This piece is the backbone of an air-cooled router spindle. It holds the stator and both bearing housings, and cooling air runs lengthwise between it and a sleeve. Stations count rearward from its front face.

- Sleeve: 76 mm bore, bonded on, from 0 to 230 mm.
- Stator: steel, 62.09 mm outside, from 48 to 153 mm, gripped without screws up to 120 °C against 0.87 N m.
- Front bearing housing: spigot 61.98 x 8 mm at 0; four M4 screws on a 34.5 mm radius at 0, 90, 180 and 270 degrees, reaching 7.5 mm in.
- Rear bearing housing: spigot 60.98 x 8 mm, seated at 200 mm; four M3 screws on the same radius at 30, 120, 210 and 300 degrees, reaching 7 mm in.
- Rear cap: four M4 screws at 200 mm, same radius and angles as the front ones, reaching 7.5 mm in.
- Air: at least 400 mm² of passage.
- 3,000 a year; light weight matters.

One section serves the whole length, so I extrude it in 6063-T6, saw it, then turn, bore and tap it. Twelve ribs stand on a 69 mm floor and reach the sleeve. They leave ducts 3.5 mm deep, about 500 mm² in all, over a wall of 3.5 mm at the stator.

The screws set the rib widths. An M4 in a 5.5 mm rib would leave 0.75 mm each side, so the four ribs that take M4 are 10 mm wide. The M3 screws go in 5.5 mm ribs with 1.25 mm each side. Threads are 11 mm deep.

The bore is 62 mm at the front spigot and 61.98 mm from 48 to 153 mm, which gives the stator 0.11 mm of interference. Heating by 100 K takes 0.071 mm of it, and ±0.015 mm on the bore and ±0.0065 mm on the stator can take another 0.0215, so at least 0.017 mm of grip is left at 120 °C. That still presses with over 1 MPa, which at a friction of 0.1 holds over 60 N m, ample for 0.87 N m. With 62 mm all the way, the stator could end up 0.002 mm loose.

The bore steps to 61 mm at 153 mm, where the stator stops. The shrink fit swells the outside, so the ribs are turned 0.10 mm smaller there, down from 75.97 mm, and the sleeve still slides on.

The model, in CadQuery:

```python
"""Ducted housing. Its axis is z, with the front face at z = 0; stations run rearward along -z."""

from math import hypot, radians, tan
import cadquery as cq

SLEEVE_PLAY = 0.03  # the sleeve is bonded, so that it and the spigot seats keep their sizes
STATOR_GRIP = 0.02  # the bore is smaller at the stator than at the front spigot, so that it still grips at 120 C
STATOR_SWELL = 0.1  # the ribs are turned smaller by what the stator's fit swells them
BODY_D = 80
SLEEVE_BORE = 76
DUCTS, DUCT_FLOOR_D, DUCT_CORNER, RIB_W = 12, 69, 0.5, 5.5
SCREW_RIB_W = 10
SCREWS, SCREW_R = 4, 34.5
HOUSING_L, STATOR_D, REAR_SPIGOT_D, LAND_L = 200, 62, 61, 28
TAP_DEPTH = 11
TAP_DRILL = {3: 2.5, 4: 3.3}
CORE_FRONT = -48
STACK = 105
CORE_REAR = CORE_FRONT - STACK
REAR_LOBE_ANGLE = 360 / DUCTS


def turned(outside, inside):
    points = [(d / 2, z) for d, z in outside + inside[::-1]]
    return cq.Workplane("XZ").polyline(points).close().revolve(360, (0, 0), (0, 1))


def blind_hole(d, depth, tap_drill):
    """A tapped hole along -z with the drill's point, drilled three pitches deeper."""
    full = depth + 3 * (d - tap_drill)
    return turned([(d, 0), (d, -depth), (tap_drill, -depth), (tap_drill, -full)],
                  [(0, 0), (0, -full - tap_drill / 2 * tan(radians(31)))])


def screw_holes(hole, z, angle=0):
    return (
        cq.Workplane("XY", origin=(0, 0, z))
        .polarArray(SCREW_R, angle, 360, SCREWS)
        .eachpoint(lambda loc: hole.val().moved(loc), useLocalCoordinates=True)
    )


HOUSING_D = SLEEVE_BORE - SLEEVE_PLAY
WAIST = [(HOUSING_D, -LAND_L), (HOUSING_D - STATOR_SWELL, CORE_FRONT), (HOUSING_D - STATOR_SWELL, CORE_REAR), (HOUSING_D, LAND_L - HOUSING_L)]
HOUSING = ([(HOUSING_D - 0.6, 0), (HOUSING_D, -0.3), *WAIST, (HOUSING_D, -HOUSING_L + 1), (HOUSING_D - 0.6, -HOUSING_L)],
           [(STATOR_D + 0.6, 0), (STATOR_D, -0.3), (STATOR_D, CORE_FRONT), (STATOR_D - STATOR_GRIP, CORE_FRONT),
            (STATOR_D - STATOR_GRIP, CORE_REAR), (REAR_SPIGOT_D, CORE_REAR),
            (REAR_SPIGOT_D, -HOUSING_L + 0.3), (REAR_SPIGOT_D + 0.6, -HOUSING_L)])


def ribbed_body(d):
    """The extrusion: twelve ribs, of which every third is wide enough for an M4."""
    body = cq.Workplane("XY").circle(DUCT_FLOOR_D / 2).extrude(-HOUSING_L)
    for i in range(DUCTS // 2):  # each bar makes two opposite ribs
        width = SCREW_RIB_W if i % (DUCTS // SCREWS) == 0 else RIB_W
        bar = cq.Workplane("XY").rect(d, width).extrude(-HOUSING_L)
        body = body.union(bar.rotate((0, 0, 0), (0, 0, 1), i * 360 / DUCTS))
    return (
        body.edges("|Z")
        .filter(lambda e: hypot(e.Center().x, e.Center().y) < DUCT_FLOOR_D / 2 + 0.1)
        .fillet(DUCT_CORNER)
    )


housing = turned(*HOUSING).intersect(ribbed_body(BODY_D))
housing = housing.cut(screw_holes(blind_hole(4, TAP_DEPTH, TAP_DRILL[4]), 0))
for size, angle in ((4, 0), (3, REAR_LOBE_ANGLE)):
    hole = blind_hole(size, TAP_DEPTH, TAP_DRILL[size]).rotate((0, 0, 0), (1, 0, 0), 180)
    housing = housing.cut(screw_holes(hole, -HOUSING_L, angle))

result = housing
```
